A motor drive board sits 28 mm above an aluminium motor carrier, with a round brake between them. The board's power transistors lie in a strip 94 mm long and 15 mm wide, centred 38.5 mm from the joint's axis, and their heat has to get down to the carrier.

Measured from the joint's axis, with the strip along x:

- Brake: 96 mm in diameter, 17 mm high, standing on the carrier. Don't touch it.
- Carrier: flat, 133 mm in diameter, thick enough for M3 threads 7 mm deep.
- Between your part and the board goes a soft heat pad, 0.5 mm thick. The board should be pulled onto it near the middle; it has holes for M3 at x ±15.

The brake must stay removable once the board is off. Three joints in each machine use the part: 600 a year.

The brake stands right under the hot strip, so the heat must go over it and down at both sides. That makes an arch: 94 × 15 mm, and 27.5 mm high to leave room for the pad.

Its underside is 17.5 mm up, 0.5 mm above the brake. The 9 mm feet stand 76 mm apart. At the strip's inner edge the brake is 73 mm across, which leaves about 1.4 mm at each side.

It is milled from 6061-T6. The beam over the brake is 10 mm thick, all the height allows, and the path costs under 1 K for each watt spread along it. The feet are milled parallel to the top, so that both ends of the joint lie flat.

An M3 screw goes down each foot, with its head sunk 13.5 mm, so nothing stands up into the pad. Two M3 threads at x ±15 draw the board down.

The model, in CadQuery:

```python
"""Heat block. Bridges the brake, and takes the heat of the board's power transistors to the carrier."""

import cadquery as cq

CLEAR = {2.5: 2.9, 3: 3.4, 4: 4.5, 5: 5.5, 6: 6.6, 8: 9, 10: 11, 12: 13.5, 16: 17.5}
SINK = {3: 6.2, 4: 7.8, 5: 9.5, 6: 11, 8: 14.5, 10: 18}  # counterbores

HEAT_BLOCK, HEAT_BLOCK_Y, HEAT_BLOCK_FOOT, HEAT_BLOCK_T, HEAT_SCREWS_X, GAP_PAD_T = (94, 15), 38.5, 9, 10, (-15, 15), 0.5
STANDOFF = 28

HEAT_BLOCK_H, HEAT_BLOCK_GRIP = STANDOFF - GAP_PAD_T, 14

(length, width), y = HEAT_BLOCK, HEAT_BLOCK_Y
heat_block_feet = [(side * (length - HEAT_BLOCK_FOOT) / 2, 0) for side in (-1, 1)]
heat_screws = [(x, 0) for x in HEAT_SCREWS_X]

base = cq.Workplane("XY", origin=(0, y, 0))
opening = base.box(length - 2 * HEAT_BLOCK_FOOT, 2 * width, HEAT_BLOCK_H - HEAT_BLOCK_T, centered=(True, True, False))

arch = (
    base.box(length, width, HEAT_BLOCK_H, centered=(True, True, False))
    .cut(opening)
    .faces(">Z")
    .workplane(origin=(0, y, HEAT_BLOCK_H))
    .pushPoints(heat_block_feet)
    .cboreHole(CLEAR[3], SINK[3], HEAT_BLOCK_H - HEAT_BLOCK_GRIP)
    .faces(">Z")
    .workplane(origin=(0, y, HEAT_BLOCK_H))
    .pushPoints(heat_screws)
    .hole(3)
)

result = arch
```
